The back half of a serving robot's round white head closes against the front half in the plane that holds the neck's axis and both ears. Taking the line through the ears as datum, the crown is 158 mm above it. A fixed neck collar, 74 mm across, ends 90 mm below it, and the head turns 45° each way round that collar. Lit ear rings, 88 mm across, sit on the sides, 257 mm apart over their seats; they stay with this half when the front comes off, and each has a lead whose plug needs a 12 mm hole 30 mm behind the datum. It must look smooth from behind and stand wiping. The workshop makes 100 a year.

This is a smooth bowl without inner detail, so it is vacuum formed in white ABS, here 2.5 mm thick. It is widest near the seam and 145 mm deep behind the neck's axis, and comes off its tool backward.

A round head has no seat for a flat ring. I slice each side flat at 128.5 mm from the middle, leaning by 3° so that the flats release from the tool as well. The crown gets a small flat of the same kind.

The side flats end 39 mm below the ears' line, but a ring reaches 44 mm down, so its lower edge stands up to 1.7 mm off the shell, and a bare gap there would catch dirt. Flats cut deep enough for the whole ring would bring the rings closer together than 257 mm, and a wider back half wouldn't meet the front. So once a ring is bonded on, I have the gap filled with white neutral-cure silicone and smoothed off, so that a cloth runs over it. The filling stays behind the seam, so that the front still comes off. Ahead of the seam the gap under the ring stays open, and dirt has to be brushed out of it.

The lower edge is routed in a shallow curve, about 99 mm below the ears at the sides and 116 mm at the nape. It overlaps the collar's top, by 9 mm at the sides, so nobody sees into the head from level or above, though a small child close by can look up into the gap. As the shell stands more than 30 mm off the collar there, it turns freely. One 12 mm hole a side is drilled for the ear's lead. There are no screw holes; the mounting is bonded inside.

CAD program (CadQuery, mm):

```python
"""Head rear. z counts up from the floor, with the line through the ears at 1236; y counts back from the neck's axis."""

import math
import cadquery as cq

DRAFT = 3
SEAM = 0.2  # gap between the halves of a shell
HEAD_ROWS = [(1084, 34, 90, 32, 1.45), (1120, 77, 112, 74, 1.63), (1150, 103, 127, 103, 1.78), (1185, 124, 139.5, 127, 1.92), (1215, 133, 143, 140, 1.98),
             (1250, 135, 144, 145, 2.04), (1300, 128, 140, 137, 2.2), (1335, 110, 118, 117, 2.1), (1365, 81, 84, 86, 2), (1385, 47, 47, 50, 2),
             (1392, 24, 24, 25, 2), (1394, 8, 8, 8, 2)]
HEAD_WALL = 2.5
JAW, NAPE_Z = (72, 1137), 1119
EAR_X = 128.5
EAR_Z = 1236
EAR_LEAD_Y = 30
EAR_WAY_D = 12


def sin(angle):
    return math.sin(math.radians(angle))


def cos(angle):
    return math.cos(math.radians(angle))


def tan(angle):
    return math.tan(math.radians(angle))


def running(steps):
    """The distance run at the start and after each step."""
    run = [0]
    for step in steps:
        run.append(run[-1] + step)
    return run


def step_at(run, s):
    """The index of the step that holds distance s."""
    return min(sum(r <= s for r in run), len(run) - 1) - 1


def even(rows, count):
    """Rows at even steps, on curves that pass through the given ones and never overshoot them."""
    steps = [math.hypot(b[0] - a[0], max(abs(v - u) for u, v in zip(a[1:3], b[1:3]))) for a, b in zip(rows, rows[1:])]
    rates = [[(v - u) / h for u, v in zip(a, b)] for a, b, h in zip(rows, rows[1:], steps)]
    slopes = [rates[0], *([2 * p * q / (p + q) if p * q > 0 else 0 for p, q in zip(a, b)] for a, b in zip(rates, rates[1:])), rates[-1]]
    run, out = running(steps), []
    for i in range(count):
        s = i * run[-1] / (count - 1)
        k = step_at(run, s)
        t, h = (s - run[k]) / steps[k], steps[k]
        out.append([(1 + 2 * t) * (1 - t) ** 2 * a + t * (1 - t) ** 2 * h * p + t * t * (3 - 2 * t) * b + t * t * (t - 1) * h * q
                    for a, b, p, q in zip(rows[k], rows[k + 1], slopes[k], slopes[k + 1])])
    return out


def arch(z, half_width, depth, count):
    """Points at even steps round one half of a shell, from seam to seam and one step past each."""
    fine = []
    for k in range(241):
        out = depth * sin(0.75 * k)
        fine.append(cq.Vector((half_width - out * tan(DRAFT)) * cos(0.75 * k), out, z))
    run = running((b - a).Length for a, b in zip(fine, fine[1:]))
    ring = [fine[0]]
    for k in range(1, count):
        s = run[-1] * k / count
        i = step_at(run, s)
        ring.append(fine[i] + (fine[i + 1] - fine[i]) * ((s - run[i]) / (run[i + 1] - run[i])))
    ring.append(fine[-1])
    return [ring[0] * 2 - ring[1], *ring, ring[-1] * 2 - ring[-2]]


def skin(rings, inset):
    """A smooth solid through rings of points, its surface inset square to itself. The last ring is a closed end of the shell."""
    wires, last = [], len(rings) - 1
    for i, ring in enumerate(rings):
        below, above, end = rings[max(i - 1, 0)], rings[min(i + 1, last)], len(ring) - 1
        points = [p - (ring[min(k + 1, end)] - ring[max(k - 1, 0)]).cross(above[k] - below[k]).normalized() * inset for k, p in enumerate(ring)]
        if i in (0, last):
            up = (ring[end // 2] - ring[0]).cross(ring[end] - ring[0]).normalized()
            base = ring[0] - up * inset if i else points[end // 2]
            points = [p - up * (p - base).dot(up) for p in points]
        wires.append(cq.Wire.assembleEdges([cq.Edge.makeSpline(points, parameters=list(range(end + 1))), cq.Edge.makeLine(points[-1], points[0])]))
    return cq.Solid.makeLoft(wires)


def head_body(inset):
    rings = [arch(z, half_width, back, count=18) for z, half_width, _, back, _ in even(HEAD_ROWS, 28)]
    ear, top = EAR_X - inset, HEAD_ROWS[-1][0] - inset
    y0, y1 = -100, 200
    # flats for the ear rings; behind the seam, silicone fills the gap under a ring's lower edge
    flats = (
        cq.Workplane("XY", origin=(0, 0, 1000))
        .polyline([(-ear + y0 * tan(DRAFT), y0), (ear - y0 * tan(DRAFT), y0), (ear - y1 * tan(DRAFT), y1), (-ear + y1 * tan(DRAFT), y1)])
        .close()
        .extrude(500)
    )
    crown = (
        cq.Workplane("YZ", origin=(-200, 0, 0))
        .polyline([(y0, 1000), (y1, 1000), (y1, top - y1 * tan(DRAFT)), (y0, top - y0 * tan(DRAFT))])
        .close()
        .extrude(400)
    )
    return cq.Workplane(obj=skin(rings, inset)).intersect(flats).intersect(crown)


def head_hem():
    """What is trimmed off below: the nape."""
    x, z = JAW
    tip = NAPE_Z - 3
    near = cq.selectors.NearestToPointSelector
    return (
        cq.Workplane("XZ")
        .polyline([(-140, 1060), (140, 1060), (140, z), (x, z), (0, tip), (-x, z), (-140, z)])
        .close()
        .extrude(-200)
        .edges(near((x, 100, z))).fillet(20)
        .edges(near((0, 100, tip))).fillet(90)
        .edges(near((-x, 100, z))).fillet(20)
    )


# a seam over the crown from ear to ear
seam = cq.Workplane("XZ", origin=(0, SEAM / 2, EAR_Z)).rect(400, 400).extrude(100)

# the ear's lead is drawn out here and plugged onto its board
ear_way = cq.Workplane("YZ", origin=(-200, EAR_LEAD_Y, EAR_Z)).circle(EAR_WAY_D / 2).extrude(400)

result = head_body(0).cut(seam).cut(head_body(HEAD_WALL)).cut(head_hem()).cut(ear_way)
```
